Background: a robot's connection box holds two circuit boards and a battery under a flat screwed lid. This part keeps dust and splashes out of that joint, to IP54.

Requirements, with u across and v along the box from its centre:
- The box's rim is 209 × 490 mm, with 8 mm outer corner radii. Its walls are 3 mm sheet; a bar 12 mm wide closes the side at u = −104.5.
- M5 lid screws stand at (±74.5, ±232) and (91.5, 0), each in a 20 mm square tab inside the wall and flush with the rim, and at (−98.5, 0) in the bar.
- Boards and battery reach from v = −213 (battery) to 220 (boards) and from u = −60 to 69. They must lift out with the part in place.
- The lid is 3 mm sheet and isn't quite flat. It is opened for service and closed again on the same part.
- 1,000 a year.

Thin sheet bows between screws that stand far apart, so the seal has to be soft and thick enough to follow it. Closed-cell foam, 2 mm thick, does that at low screw force and soaks up no water. Squeezed by a fifth, it still has 1.6 mm. Nothing but the foam stops the lid there, and an M5 screw pulled tight would crush it for good. So each screw gets only half a turn once the lid touches the foam, which is 0.4 mm at a pitch of 0.8 mm, and thread locker holds it there.

The outside follows the rim, 209 × 490 mm. The band is 20 mm wide. That leaves an opening of 169 × 450 mm, 5 mm clear of the boards at one end and 12 mm clear of the battery at the other, and 4.25 mm of foam between the inner screw holes and the opening. A band as narrow as the 3 mm wall would have nowhere to put the holes and would slip off the edge.

The six holes are 5.5 mm and also locate the gasket. It is one flat piece without joints, cut on a steel-rule die in a single stroke, holes included. The opening's corners have a 3 mm radius, so that they don't start a tear.

The part in FreeCAD (millimetres):

```python
"""Lid gasket. The box's centre lies at x = -559.5, y = 0: u is x + 559.5, and v is y. The underside lies on z = 0."""

import FreeCAD as App
import Part
from FreeCAD import Vector

CLEARANCE = {3: 3.4, 4: 4.5, 5: 5.5, 6: 6.6, 8: 9, 10: 11, 12: 13.5, 16: 17.5}
TUNNEL_END = -455
BOX_END = -664
BOX_WIDTH = 490
SHEET = 3
SHEET_BEND = 5
LID_TAB, LID_TAB_INSET = (20, 20, 8), 30
BOX_BAR, BOX_SEAL_T, LID_SEAL_WIDTH = 12, 2, 20


def inset(plan, by):
    """An outline moved inward."""
    u0, u1, v0, v1, radius = plan
    return u0 + by, u1 - by, v0 + by, v1 - by, max(radius - by, 3)


def oblong(u0, u1, v0, v1, radius, thickness):
    """A plate with rounded corners."""
    plate = Part.makeBox(u1 - u0, v1 - v0, thickness, Vector(u0, v0, 0))
    corners = [e for e in plate.Edges if e.BoundBox.ZLength > thickness / 2]
    return plate.makeFillet(radius, corners)


LID_TABS = [*[(x, side * (BOX_WIDTH / 2 - SHEET - LID_TAB[1] / 2)) for x in (BOX_END + LID_TAB_INSET, TUNNEL_END - LID_TAB_INSET) for side in (-1, 1)],
            (TUNNEL_END - SHEET - LID_TAB[0] / 2, 0)]
LID_SCREWS = [*LID_TABS, (BOX_END + BOX_BAR / 2, 0)]
BOX_PLAN = (BOX_END, TUNNEL_END, -BOX_WIDTH / 2, BOX_WIDTH / 2, SHEET_BEND + SHEET)
LID_GASKET = (BOX_PLAN, inset(BOX_PLAN, LID_SEAL_WIDTH), [(x, y, CLEARANCE[5]) for x, y in LID_SCREWS], BOX_SEAL_T)


def make_gasket(edge, opening, holes, thickness):
    """The cover's screws squeeze it by a fifth; it is drawn as cut"""
    gasket = oblong(*edge, thickness).cut(oblong(*opening, thickness))
    for x, y, d in holes:
        gasket = gasket.cut(Part.makeCylinder(d / 2, thickness + 2, Vector(x, y, -1)))
    return gasket


result = make_gasket(*LID_GASKET)
Part.show(result)
```
